- Brings three phases and earth through a servo motor's frame, watertight to IP67.
- Datum: frame surface, z = 0, outward positive; y toward the shaft end.
- Frame: window 14 × 8.4 mm, R2, centred at y = -1.7; two M2.5 threads at x = ± 10.6, tapped right through the wall; their screws come coated with thread sealant. A 1.5 mm pin stands 1 mm proud at (-1.5, 4.2).
- Seal: rubber ring 16.4 × 14.2 mm outside, 1.2 mm wide, 1 mm thick, centred on the origin.
- Plug: flat face, which must cover the fixing screws; shroud 14 × 6.4 mm, 3.7 mm high; M2 screws at 22 × 12 mm.
- Four 1 mm pins at 3.2 mm pitch, supplied bent: contacts at y = 0.6, crossing at z = 1.6, tails at y = -3.75. The earth pin, at x = -4.8, ends at z = 7 and the phases at z = 6.5, so earth makes first.
- Loads: side pull of the cable; screw clamping must not relax.
- 170 V, 4.6 A, about 90 °C.
- 50,000 a year.

Live pins, heat and a detailed shape call for flame-retardant PBT-GF30, moulded round its brass.

- The base is 4.2 mm high. Its floor ends at z = 3.2 and buries the pins' crossings, which locks them against push and pull.
- A spigot of 13.8 × 8.2 mm fills the window with 0.1 mm a side and reaches 2.6 mm down. It takes the cable's side pull off the screws and surrounds the tails for most of their way through the wall. It is cored to avoid a thick lump.
- The underside is recessed 0.75 mm for the seal, which squeezes it by 25%. The fixing screws enter the motor outside this ring, so the sealant on their threads must shut those two holes; plain screws would leak.
- Plastic creeps under a screw head, so each fixing screw bears on a 2 mm brass sleeve. Counterbores 2.2 mm deep sink heads of 1.7 mm below the plug's face.
- Four M2 brass inserts are moulded in at the underside, so the plug's screws pull them into the plastic.
- A small pocket clears the frame's pin.

The part in CadQuery (millimetres):

```python
"""Power receptacle. z = 0 lies on the frame; +y is toward the shaft end."""

import math
import cadquery as cq

LEAD = 0.3  # lead-in chamfer
PLAY = 0.2
DRAFT = 0.5
WINDOW, WINDOW_Z = (14, 8.4, 2), 64.3
STATOR_PIN_Z = 58.4
RING_BOARD_Z = 64.6
RING_BOARD_T = 1.2
RING_BOARD_REAR = RING_BOARD_Z + RING_BOARD_T
PIN_D = 1.5
INSERT_D = 3
POWER_INSERT_L = 3
SHROUD_WALL = 0.85
POWER_X, POWER_Z, POWER_BASE, POWER_R = 1.5, 62.6, (26.8, 17, 4.2), 1.8
POWER_SCREW_X, POWER_EAR_R, POWER_COUNTERBORE, POWER_SEAT = 10.6, 5, 5.7, 2
POWER_HOLES, POWER_HOLE_D = (22, 12), 2.1
POWER_SHROUD, POWER_FLOOR, POWER_KEY, POWER_NICK = (14, 6.4, 3.7), 3.2, (1, 0.5), (1.6, 0.4)
POWER_GROOVE, POWER_GROOVE_Y = (15, 1.2, 1), 4.6
POWER_GASKET = (14, 11.8, 2)
POWER_GASKET_W = 1.2
POWER_REBATE = 0.75
POWER_SPIGOT_H, POWER_CORING, POWER_CORING_Y = 2.6, (11.6, 3.4, 0.3), -0.4  # the spigot fills the frame's window
POWER_PIN_Y, POWER_PIN_D, POWER_PIN_TOP, EARTH_PIN_TOP = 0.6, 1, 6.5, 7
POWER_PINS = [(x, POWER_PIN_Y) for x in (4.8, 1.6, -1.6, -4.8)]
CRANK_H, CRANK_R, TAIL_DROP, SOLDER_GAP = 1.6, 1.4, 7.2, 0.05  # each pin is cranked inside the moulding, and its tail lies on a pad of the connection board
CRANK = POWER_PIN_Y + RING_BOARD_REAR + SOLDER_GAP + POWER_PIN_D / 2 - POWER_Z
POWER_SLEEVE = (3.6, 2.7, POWER_SEAT)


def lean(height, angle):
    return height * math.tan(math.radians(angle))


WINDOW_AT, STATOR_PIN_AT = (0, POWER_Z - WINDOW_Z), (-POWER_X, POWER_Z - STATOR_PIN_Z)  # under the power receptacle, from its middle
POWER_SCREWS = [(side * POWER_SCREW_X, 0) for side in (-1, 1)]


def level(z, at=(0, 0)):
    """A horizontal workplane at height z."""
    return cq.Workplane("XY", origin=(*at, z))


def rounded_rectangle(length, width, radius):
    return cq.Sketch().rect(length, width).vertices().fillet(radius).reset()


def drafted_pin(d, z0, z1, at=(0, 0)):
    """A core pin: d across at its tip z1, wider toward its root z0."""
    root = d / 2 + lean(z1 - z0, DRAFT)
    return cq.Workplane(obj=cq.Solid.makeCone(root, d / 2, z1 - z0, cq.Vector(*at, z0)))


def power_gasket_outline(beyond):
    length, width, radius = POWER_GASKET
    return rounded_rectangle(length + 2 * beyond, width + 2 * beyond, radius + beyond)


def cranked_pin(top):
    """z = 0 lies on the frame; the contact stands on the z axis, the tail behind it."""
    path = (
        cq.Workplane("YZ")
        .moveTo(0, top)
        .lineTo(0, CRANK_H + CRANK_R)
        .tangentArcPoint((-CRANK_R, CRANK_H), relative=False)
        .lineTo(CRANK_R - CRANK, CRANK_H)
        .tangentArcPoint((-CRANK, CRANK_H - CRANK_R), relative=False)
        .lineTo(-CRANK, -TAIL_DROP)
    )
    pin = level(top).circle(POWER_PIN_D / 2).sweep(path)
    return pin.faces("|Z").edges().chamfer(POWER_PIN_D / 4)


def make_power_pin():
    return cranked_pin(POWER_PIN_TOP)


def make_earth_pin():
    return cranked_pin(EARTH_PIN_TOP)


def power_contacts():
    return [pin.translate((*at, 0)) for at, pin in zip(POWER_PINS, 3 * [make_power_pin()] + [make_earth_pin()])]


width, depth, high = POWER_BASE
rim = high + POWER_SHROUD[2]

# base with its two ears
ear_corners = cq.selectors.BoxSelector(
    (-width / 2 - 0.1, -POWER_EAR_R, -1), (width / 2 + 0.1, POWER_EAR_R, 1)
)
base = (
    rounded_rectangle(width, depth, POWER_R)
    .push(POWER_SCREWS)
    .circle(POWER_EAR_R)
    .reset()
    .clean()
    .vertices(ear_corners)
    .fillet(0.6)
    .reset()
)
receptacle = level(0).placeSketch(base).extrude(high, taper=DRAFT)

# shroud
shroud = level(high).placeSketch(rounded_rectangle(*POWER_SHROUD[:2], 0.6)).extrude(POWER_SHROUD[2], taper=DRAFT)
receptacle = receptacle.union(shroud)

socket_depth = rim - POWER_FLOOR
spread = 2 * lean(socket_depth, DRAFT)
key = (
    level(POWER_FLOOR, (0, SHROUD_WALL - POWER_SHROUD[1] / 2))
    .rect(POWER_KEY[0] + spread, 2 * POWER_KEY[1] + spread)
    .extrude(socket_depth, taper=DRAFT)
)  # keys the plug
socket = (
    level(rim)
    .placeSketch(rounded_rectangle(POWER_SHROUD[0] - 2 * SHROUD_WALL, POWER_SHROUD[1] - 2 * SHROUD_WALL, 0.3))
    .extrude(-socket_depth, taper=DRAFT)
    .cut(key)
)
receptacle = receptacle.cut(socket)

grooves = (
    level(high)
    .pushPoints([(0, -POWER_GROOVE_Y), (0, POWER_GROOVE_Y)])
    .slot2D(*POWER_GROOVE[:2])
    .extrude(-POWER_GROOVE[2], taper=DRAFT)
)
nick = level(rim - POWER_NICK[1], (0, POWER_SHROUD[1] / 2)).box(
    POWER_NICK[0], 3 * SHROUD_WALL, POWER_NICK[1], centered=(True, True, False)
)
receptacle = receptacle.cut(grooves).cut(nick)

# underside: gasket rebate, spigot and coring
rebate = level(0).placeSketch(power_gasket_outline(POWER_GASKET_W + 0.15)).extrude(POWER_REBATE, taper=DRAFT)
spigot = (
    level(POWER_REBATE, WINDOW_AT)
    .placeSketch(rounded_rectangle(WINDOW[0] - PLAY, WINDOW[1] - PLAY, WINDOW[2] - PLAY / 2))
    .extrude(-POWER_REBATE - POWER_SPIGOT_H, taper=DRAFT)
    .faces("<Z")
    .edges()
    .chamfer(LEAD)
)
coring = (
    level(-POWER_SPIGOT_H, (0, POWER_CORING_Y))
    .placeSketch(rounded_rectangle(*POWER_CORING[:2], 1))
    .extrude(POWER_SPIGOT_H + POWER_CORING[2], taper=DRAFT)
)
receptacle = receptacle.cut(rebate).union(spigot).cut(coring)
receptacle = receptacle.cut(drafted_pin(PIN_D + 3 * PLAY, 0, 2 * POWER_REBATE, STATOR_PIN_AT))

# screw holes
receptacle = (
    receptacle.copyWorkplane(level(high))
    .pushPoints(POWER_SCREWS)
    .cboreHole(POWER_SLEEVE[0], POWER_COUNTERBORE, high - POWER_SEAT)
    .copyWorkplane(level(high))
    .rarray(*POWER_HOLES, 2, 2)
    .hole(POWER_HOLE_D)
)
inserts = level(0).rarray(*POWER_HOLES, 2, 2).circle(INSERT_D / 2).extrude(POWER_INSERT_L)
receptacle = receptacle.cut(inserts)  # the plug's screws find their nuts below

for contact in power_contacts():
    receptacle = receptacle.cut(contact)

result = receptacle
```
